At the end of each arm of a spraying drone, this upper half of a pod carries the motor. The datum is where the rotor's axis meets the tube's, x outward and z up. The motor's foot, 69 mm wide, rests at z = 20 with four M4 threads on a 40 mm circle, set at 45°; its shaft end shows below, and its leads drop at x = 24. The 30 mm arm tube ends at x = -52.5 and has a 4.2 mm hole on top at x = -66. The lower half of the pod, 1.2 mm away across a gasket at z = 0, has M3 threads at x = -90.5 and -79.5, y = ±20.5, and sends up M3 screws at x = 20, y = ±23.5. Thrust reaches 111 N and torque 3.6 N m, in mist and hose water; 36,000 a year.

The piece has to be stiff, shed heat and hold threads, and it is needed 36,000 times a year, so it is die-cast in A380 and then drilled, tapped and painted. Walls are 2.5 mm with 2.5° of draft.

A drum of 72 mm supports nearly the whole motor foot. Its roof has a 20 mm opening for the shaft end and an 18 x 10 mm slot for the leads, and the motor's screws come up from inside.

Toward the arm, a neck runs into half a saddle, 3 mm thick, that grips the last 44 mm of tube. The thrust's moment at the tube's end is only 111 N x 52.5 mm = 5.8 N m. Ears beside the saddle take the four clamp screws. A rivet through a small boss into the tube's hole stops the pod from turning or creeping off, should the grip loosen.

Two tapped pillars at the nose receive the screws from below.

The model, in CadQuery:

```python
"""Motor mount."""

from math import radians, tan
import cadquery as cq


def tand(angle):
    return tan(radians(angle))


CAST_DRAFT = 2.5
CLEAR_M3 = 3.4
CLEAR_M4 = 4.5
TUBE = 30
SLEEVE = 36
POD_R = 36
POD_TOP = 20
POD_WALL = 2.5
POD_GAP = 0.6
POD_NECK = [(-54, -21), (-14, -25), (-14, 25), (-54, 21)]
POD_NOSE_X = 45
POD_NOSE = [(14, -27), (POD_NOSE_X, -21), (POD_NOSE_X, 21), (14, 27)]
POD_NECK_H, POD_NOSE_H = 19, 9
POD_TAIL = -97
POD_EAR = (-85, 21, 50, 6)  # middle, length, width, height
SIDES = (1, -1)
POD_CLAMP_SCREWS = [(x, side * 20.5) for x in (-90.5, -79.5) for side in SIDES]
POD_NOSE_SCREWS = [(20, side * 23.5) for side in SIDES]
POD_RIVET_X, POD_RIVET_Z, POD_RIVET_D = -66, 19, 4
MOTOR_PCD = 40
MOTOR_LEADS_X = 24


def pod_block(inset, drum, nose):
    """Half a pod, from the joint face upward: the drum under the motor, the neck toward the tube and the nose."""
    block = (
        cq.Workplane("XY")
        .circle(POD_R - inset)
        .extrude(drum - inset, taper=CAST_DRAFT)
        .faces(">Z").edges().fillet(1.2)
    )
    for plan, height in ((POD_NECK, POD_NECK_H), (POD_NOSE, nose)):
        lobe = (
            cq.Workplane("XY")
            .polyline(plan).close()
            .offset2D(-4.5)
            .offset2D(4.5 - inset)  # rounds the corners
            .extrude(height - inset, taper=CAST_DRAFT)
            .faces(">Z").edges().fillet(3.4 - inset)
        )
        block = block.union(lobe)
    return block


def pod_shell(drum, nose):
    ear_x, ear_l, ear_w, ear_h = POD_EAR

    room = pod_block(POD_WALL, drum, nose)
    for x, y in POD_NOSE_SCREWS:
        boss = cq.Solid.makeCone(3.2, 3.2 + drum * tand(CAST_DRAFT), drum, pnt=cq.Vector(x, y, 0))
        room = room.cut(cq.Workplane(obj=boss))

    # the sleeve's upper half, its tail end drafted
    tail = POD_TAIL + 0.1
    sleeve = (
        cq.Workplane("XZ")
        .polyline([(tail, 0), (0, 0), (0, 20), (tail + 20 * tand(CAST_DRAFT), 20)]).close()
        .extrude(SLEEVE, both=True)
        .intersect(
            cq.Workplane("YZ", origin=(POD_TAIL, 0, 0))
            .circle(SLEEVE / 2)
            .extrude(POD_NECK[0][0] + 4 - POD_TAIL)
        )
    )
    ear = (
        cq.Workplane("XY", origin=(ear_x, 0, 0))
        .rect(ear_l - 9, ear_w - 9)
        .offset2D(4.5)
        .extrude(ear_h, taper=CAST_DRAFT)
    )
    tube = (
        cq.Workplane("YZ", origin=(POD_TAIL - 1, 0, 0))
        .circle(TUBE / 2)
        .extrude(POD_NECK[0][0] + 5 - (POD_TAIL - 1))
    )
    return (
        sleeve.union(ear)
        .union(pod_block(0, drum, nose))
        .cut(cq.Workplane("XY").box(300, 200, 2 * POD_GAP))
        .cut(room)
        .cut(tube)  # clamps the 30 mm tube
    )


mount = pod_shell(POD_TOP, POD_NOSE_H)
mount = mount.union(
    cq.Workplane(obj=cq.Solid.makeCone(5.2, 4.8, 3, pnt=cq.Vector(POD_RIVET_X, 0, POD_RIVET_Z - 3)))
)

# room for the shaft's end and the phase leads
mount = mount.cut(
    cq.Workplane("XY", origin=(0, 0, POD_TOP - POD_WALL))
    .circle(10)
    .extrude(POD_WALL, taper=2 * CAST_DRAFT)
).cut(
    cq.Workplane("XY", origin=(MOTOR_LEADS_X, 0, POD_TOP - POD_WALL))
    .slot2D(18, 10, 90)
    .extrude(POD_WALL, taper=2 * CAST_DRAFT)
)

# M3 threads for the nose screws, 9 deep in 12 deep core holes
nose_hole = (
    cq.Workplane("XZ")
    .polyline([(0, 0), (1.5, 0), (1.5, 9), (1.25, 9), (1.25, 12), (0, 12.75)]).close()
    .revolve(360, (0, 0, 0), (0, 1, 0))
)
for x, y in POD_NOSE_SCREWS:
    mount = mount.cut(nose_hole.translate((x, y, POD_GAP)))

top = cq.Workplane("XY", origin=(0, 0, POD_TOP))
mount = mount.copyWorkplane(top).pushPoints(POD_CLAMP_SCREWS).hole(CLEAR_M3)
mount = mount.copyWorkplane(top).polarArray(MOTOR_PCD / 2, 45, 360, 4).hole(CLEAR_M4)
mount = mount.copyWorkplane(top).pushPoints([(POD_RIVET_X, 0)]).hole(POD_RIVET_D + 0.1)

result = mount
```
